One pin serves two places in a robot hand, five times per hand, so 2,500 a year.

In four finger knuckles it must sit fast in a fork whose cheeks stand from 3.2 to 4.6 mm each side of the middle, reamed 2.44 H7. Between them it runs in two greased bronze bushes of 2.5 mm bore, centred 2.0 mm from the middle. Plastic covers lie outside the fork, and their screw seats are 14 mm apart. An M1.6 screw passes right through the joint into a nut and must not squeeze the plastic.

In the thumb it holds a servo's tail between two plates, 14 mm over their outsides, reamed the same.

The knuckle carries 300 N at worst, in a knock on an open fingertip; the finger swings through 84°.

The screw has to pass through the joint, so the pin is a tube: 2.47 mm outside, 1.7 mm bore. It is 14 mm long and ends level with the covers' seats, so head and nut clamp steel.

That leaves a wall of 0.385 mm, and bending decides the material. Each bush presses with 150 N, 1.9 mm from the middle of its cheek: 0.29 N m over 1.15 mm³ is 250 MPa. Hardened 420 stainless takes this with a wide margin and gives the bronze a hard partner.

It is turned from bar, drilled through, hardened, and then ground to h6. Against the 2.44 H7 holes that is 0.014 to 0.030 mm tight, while in the bushes it keeps about 0.03 mm of play. Both ends taper by 0.1 mm a side over 0.3 mm, so that the pin enters the fork without shaving it.

CAD program (build123d, mm):

```python
"""Knuckle pin."""

import cmath
import math
from build123d import *

def polar(radius, degrees):
    return cmath.rect(radius, math.radians(degrees))


PIVOT = 2.5
PIVOT_PLAY = 0.03
PIN_BORE = 1.7
KNUCKLE_SEAT = 7


def xy(point):
    return (point.real, point.imag)


def heading(point):
    return math.degrees(cmath.phase(point))


def face_of(corners):
    """A face from corners (start, middle, end of an arc), with straight lines between them."""
    edges = []
    for (start, middle, end), (following, _, _) in zip(corners, corners[1:] + corners[:1]):
        if abs(end - start) > 1e-6:
            edges.append(Edge.make_three_point_arc(xy(start), xy(middle), xy(end)))
        if abs(following - end) > 1e-6:
            edges.append(Edge.make_line(xy(end), xy(following)))
    face = Face(Wire(edges))
    return face if face.normal_at().Z > 0 else -face


def outline(*corners):
    """A polygon of corners (u, v), or (u, v, radius) where they are rounded."""
    points, arcs = [complex(*corner[:2]) for corner in corners], []
    for k, (point, corner) in enumerate(zip(points, corners)):
        back, on = (polar(1, heading(other - point)) for other in (points[k - 1], points[(k + 1) % len(points)]))
        radius, half = (*corner, 0)[2], abs(cmath.phase(on / back)) / 2
        reach, rise = radius / math.tan(half), radius / math.sin(half) - radius
        arcs.append((point + back * reach, point + polar(rise, heading(back + on)), point + on * reach))
    return face_of(arcs)


def ring_section(*points):
    """A turned profile of points (diameter, z), revolved about z."""
    add(Solid.revolve(Plane.XZ * outline(*[(d / 2, z) for d, z in points]), 360, Axis.Z))


length = 2 * KNUCKLE_SEAT
pin = PIVOT - PIVOT_PLAY
bore = PIN_BORE

end = length / 2
with BuildPart() as turned:
    ring_section((bore, -end), (pin - 0.2, -end), (pin, 0.3 - end), (pin, end - 0.3), (pin - 0.2, end), (bore, end))

result = turned.part
```
